On each face of a small omni wheel, four rollers lie on 2 mm pins, 20 mm long, in grooves open to that face, and this part shuts the grooves; a mat edge met sideways pushes a roller outward with about 3.3 N. Taking the wheel's axle and face as datum, the pins' axes lie 1.1 mm deep and 13.5 mm out, square to one another; the rollers are 16.6 mm long and barrel-shaped, filling a 19 mm radius, and they stand 4.4 mm out of the face in pockets 17 mm long. Between them, at 45°, are four lugs with 1.3 mm pilot holes 14.5 mm out and raised noses beyond 16.4 mm radius that start 10.1 mm from both centre lines; a 5.8 mm spigot enters the middle from the wheel's inner face, where its shoulder, a hexagon 8 mm across flats, bears on this part; an 11 mm cap clamps on the outer face, and 3,000 are needed a year.

All this part has to do is lie flat over the pins' ends, so it is a laser-cut star in 1.5 mm aluminium sheet, and a profile this intricate needs no tool. It clears the pins by 0.1 mm when they lie centred in their grooves.

Four windows follow the rollers' pockets, 17 mm wide and starting 7.4 mm from the axle. That leaves a solid ring round the 6 mm bore for the cap or the shoulder to press on.

At the lugs the outline steps in to 16.25 mm radius, 0.15 mm clear of the noses, which centre the star and set its angle. Beside them it reaches 17 mm, to lie over the pins.

The arms narrow to less than 1.5 mm between neighbouring windows. That is acceptable because each lug has its own 1.7 mm screw, so the pins' push doesn't travel through the neck. The 1.8 mm screw holes keep 0.85 mm of metal to the windows and to the rim.

CAD program (build123d, mm):

```python
"""Roller retainer. A star that shuts the pins' grooves."""

import math
from build123d import *

WHEEL_R = 19
ROLLERS = 4
ROLLER_OUT = 13.5
CORE_L = 16.6
PIN_L = 20
CARRIER_R = 18.4
NOSE_IN = 16.4
POCKET_R, POCKET_L = WHEEL_R + 0.4, CORE_L + 0.4
POCKET_OUT = ROLLER_OUT - 0.2  # a loaded roller sinks by the play of its pin
GROOVE_L = PIN_L + 0.2
CARRIER_BORE = 6
LUG_SCREW_OUT = 14.5
RETAINER_R, RETAINER_T, RETAINER_HOLE, RETAINER_CORNER, RETAINER_PLAY = 17, 1.5, 1.8, 0.5, 0.15


def polar(radius, angle):
    return radius * math.cos(math.radians(angle)), radius * math.sin(math.radians(angle))


def square(side):
    return [(x * side / 2, y * side / 2) for y in (1, -1) for x in (-1, 1)]


LUGS = [polar(LUG_SCREW_OUT, (k + 0.5) * 360 / ROLLERS) for k in range(ROLLERS)]


def noses(play=0):
    """Where the lugs' ramps rise past the face, between the ends of the pins' grooves."""
    with BuildSketch() as plan:
        with Locations(*square(GROOVE_L + CARRIER_R)):
            Rectangle(CARRIER_R + 2 * play, CARRIER_R + 2 * play)
        Circle(NOSE_IN - play, mode=Mode.SUBTRACT)
    return plan.sketch


with BuildSketch() as window:
    with Locations((ROLLER_OUT + POCKET_OUT, 0)):
        Circle(POCKET_R)
    with Locations((ROLLER_OUT, 0)):
        Rectangle(2 * ROLLER_OUT, POCKET_L, mode=Mode.INTERSECT)
notches = noses(RETAINER_PLAY)
with BuildPart() as retainer:
    with BuildSketch() as star:
        Circle(RETAINER_R)
        with PolarLocations(0, ROLLERS):
            add(window.sketch, mode=Mode.SUBTRACT)
        fillet(star.vertices(), RETAINER_CORNER)
        add(notches, mode=Mode.SUBTRACT)
    extrude(amount=RETAINER_T)
    Hole(CARRIER_BORE / 2)
    with Locations(*LUGS):
        Hole(RETAINER_HOLE / 2)

result = retainer.part
```
